Wanted: a closed wall for one opening in the side of a welded machine cabinet, with live electrical equipment behind it.

- The opening is 260 mm wide and 670 mm high, framed on all four sides by 40 mm square steel tube with 4 mm outside corner radii.
- Nothing may stand out beyond the tubes' outer faces, because other units are bolted flat against them.
- It never has to be opened, and no cable passes here.
- It should help the frame stay square when someone pushes the cabinet from the front with 300 N at the top.
- It must be reliably earthed through the frame.
- Dry indoor air, painted with the frame; 60 a year.

A wall that is never opened can be welded in, which earths it and makes it a brace at the same time. It is a plain rectangle of DC01, laser-cut from 2 mm sheet, with no folds or holes.

Held along all four edges, it takes the push as shear: 300 N over 260 × 2 mm is 0.6 MPa. This side of the frame then needs no diagonal.

The sheet is set with its outer face 4 mm inside the tubes' outer faces. That is where the tubes' corner radius ends, so its edges meet flat wall, and nothing stands out.

It is cut to the nominal opening, 260 x 670 mm, with no play. The frame has to be held to size in its jig, or the edges need dressing before welding.

The part in build123d (millimetres):

```python
"""Left side sheet."""

from build123d import *

ORIGIN = [(0, 0, 0)]
FRAME_H = 750
TUBE = 40
OPENING_H = FRAME_H - 2 * TUBE
SIDE_POST_Y = 320
PLATE_T = 2


def slab(width, depth, z0, z1, r=0, at=ORIGIN, mode=Mode.ADD, plane=Plane.XY):
    """A rectangle with corners of radius r at each point, extruded from z0 to z1."""
    with BuildSketch(plane.offset(z0)) as outline:
        with Locations(*[p[:2] for p in at]):
            RectangleRounded(width, depth, r) if r else Rectangle(width, depth)
    extrude(outline.sketch, z1 - z0, dir=plane.z_dir, mode=mode)


SIDE_SHEET_W = SIDE_POST_Y - 1.5 * TUBE

with BuildPart() as p:
    slab(SIDE_SHEET_W, OPENING_H, -PLATE_T / 2, PLATE_T / 2)

result = p.part
```
